This is the sliding member of an electric leg that moves a simulator cockpit. It links the piston on a ball nut to the leg's upper joint.

Take the piston's end face as zero. The piston has an M40 x 1.5 internal thread, 15 mm deep, with another 5 mm free behind it. At 409 mm sits the nut that locks the upper joint's M35 x 1.5 spigot, which reaches 18 mm back into your part.

A PTFE-lined bush for a 45 f7 shaft and a wiper slide along it between 23 and 369 mm. A 25 mm screw turns inside, with a plastic steady of 31.6 mm diameter on its tip.

Axial load is 7.74 kN either way, with 14 N m of twist that must not loosen either end. The piston brings a set screw of its own. Indoor use, greased. We need 360 a year.

The screw has to pass up the middle, so this is a thick tube: 45 mm outside with a 32 mm bore, which gives the steady 0.2 mm all round. I turn it from C45. The bush wants a hard, smooth surface, so the outside is ground to 44.93 mm and gets 15 µm of hard chrome, which ends at 44.96 mm, inside f7.

The foot has an 18 mm long M40 x 1.5 spigot with a relief at the shoulder, so that the shoulder seats on the piston. That relief is the weakest section: 37.8 mm over a 32 mm bore leaves 318 mm², and 7.74 kN gives 24 MPa.

The head is threaded M35 x 1.5 inside. An M5 set screw goes through its wall at 400 mm, beyond the wiper's reach, and locks the spigot against the twist. The foot is locked from the piston's side. A 2 mm taper at the top leads the rod through bush and wiper.

The part in CadQuery (millimetres):

```python
"""Rod."""

import cadquery as cq

LEG_MIN, STROKE, PARKED = 800, 300, 10
OVERRUN = 5  # from each end of the working stroke to its buffer
LEG = LEG_MIN + PARKED
FOOT_TOP = 137
TUBE_TOP = 598
GLAND_IN = 20
ROD_D, ROD_BORE, ROD_FOOT, ROD_HEAD, ROD_THREAD_L = 45, 32, 40, 35, 18
CHROME = 0.015
ROD_GROUND = ROD_D - 0.04 - 2 * CHROME  # plated, it is 45 f7, as the ISO 3547 bush asks in its H7 seat
FOOT_BUFFER = (34, 73, 10)
CAP_T = 8
PISTON_LOW = FOOT_TOP + CAP_T + FOOT_BUFFER[2]
PISTON_L, PISTON_Z = TUBE_TOP - GLAND_IN - STROKE - 2 * OVERRUN - PISTON_LOW, PISTON_LOW + OVERRUN + PARKED
JAM_NUT, JAM_GAP = (ROD_HEAD, 52, 8), 4  # KM7, and the room between it and the upper joint
SET_SCREW_DROP = 9
HEAD_DROP = 106
ROD_L = LEG - HEAD_DROP - JAM_GAP - JAM_NUT[2] - PISTON_Z - PISTON_L
ROD_PROFILE = [(ROD_BORE + 1, -ROD_THREAD_L), (ROD_FOOT - 2, -ROD_THREAD_L), (ROD_FOOT, 1 - ROD_THREAD_L), (ROD_FOOT, -3), (ROD_FOOT - 2.2, -3), (ROD_FOOT - 2.2, 0), (ROD_GROUND, 0),
               (ROD_GROUND, ROD_L - 2), (ROD_D - 1.4, ROD_L), (ROD_HEAD, ROD_L), (ROD_HEAD, ROD_L - ROD_THREAD_L - 1), (ROD_HEAD + 0.6, ROD_L - ROD_THREAD_L - 1),
               (ROD_HEAD + 0.6, ROD_L - ROD_THREAD_L - 4), (ROD_BORE, ROD_L - ROD_THREAD_L - 4), (ROD_BORE, 0.5 - ROD_THREAD_L)]


def lathe(profile):
    """A solid about Z from its (diameter, z) outline."""
    return cq.Workplane("XZ").polyline([(d / 2, z) for d, z in profile]).close().revolve(360, (0, 0, 0), (0, 1, 0))


ROD_LOCK = cq.Workplane("YZ", origin=(ROD_D / 2, 0, ROD_L - SET_SCREW_DROP))

result = lathe(ROD_PROFILE).cut(ROD_LOCK.circle(5 / 2).extrude(-6))
```
